This is the arm that slides under strapped pipe bundles and carries them. Datum is the front face of the fork's upright leg, a tube 160 mm wide and 200 mm deep, which is welded on top of your part's rear end. In front of it a rubber pad 160 mm wide lies from 15 to 1,245 mm, and a welded stop lip, 40 mm high, from 1,260 to 1,285 mm. The upper face must be flat for both. The pipes' weight is centred 613 mm out and reaches 10 kN when bent pipes rest on only some of the forks. The front end has to find its way under pipes that may sag a little; it runs in with the lip's top 120 mm below straight pipes. Up to 12 lifts an hour, two shifts. 60 a year.

Bending is greatest at the leg: 10 kN x 0.613 m = 6.1 kN m. A section 160 mm wide and 60 mm thick has 96,000 mm³, so the stress is 64 N/mm². I keep it that low because the leg's weld sits there and sees every lift.

Further out the moment falls, so the underside rises to leave 20 mm at the tip. That takes about 34 kg off a 117 kg bar, and the slim end enters under sagging pipes. Its upper corner is bevelled so that it lifts a pipe that grazes it, but about 50 mm further in the 40 mm lip would butt that pipe. So the bevel is no safeguard: what keeps sagging pipes clear is the 120 mm over the lip as the forks run in. The top stays flat for pad and lip.

The tine runs 1,350 mm in front of the leg, 65 mm past the lip, and 200 mm beneath it, so the whole tube stands on solid steel.

It is flame-cut on its side from 160 mm S355 plate: one cut gives taper and nose, where a flat bar would need long milling.

CAD program (CadQuery, mm):

```python
"""Fork tine. It lies on its side; the load rests on its +y face. x counts from the rear end, so the leg's front face is at x = 200."""

import math
import cadquery as cq

LEG_W, LEG_H = 160, 200
TINE_REACH, TINE_W, TINE_T = 1350, LEG_W, 60  # two bundles take 1126; its underside tapers from the leg to the tip
TINE_TIP, TINE_NOSE = 20, 55
TINE_L = TINE_REACH + LEG_H  # it runs on under the leg

nose = TINE_TIP / 2 * math.tan(math.radians(TINE_NOSE))
tine = (
    cq.Workplane("XY")
    .polyline([
        (0, 0),
        (LEG_H, 0),
        (TINE_L, TINE_T - TINE_TIP),
        (TINE_L, TINE_T - TINE_TIP / 2),
        (TINE_L - nose, TINE_T),
        (0, TINE_T),
    ])
    .close()
    .extrude(TINE_W / 2, both=True)
)

result = tine
```
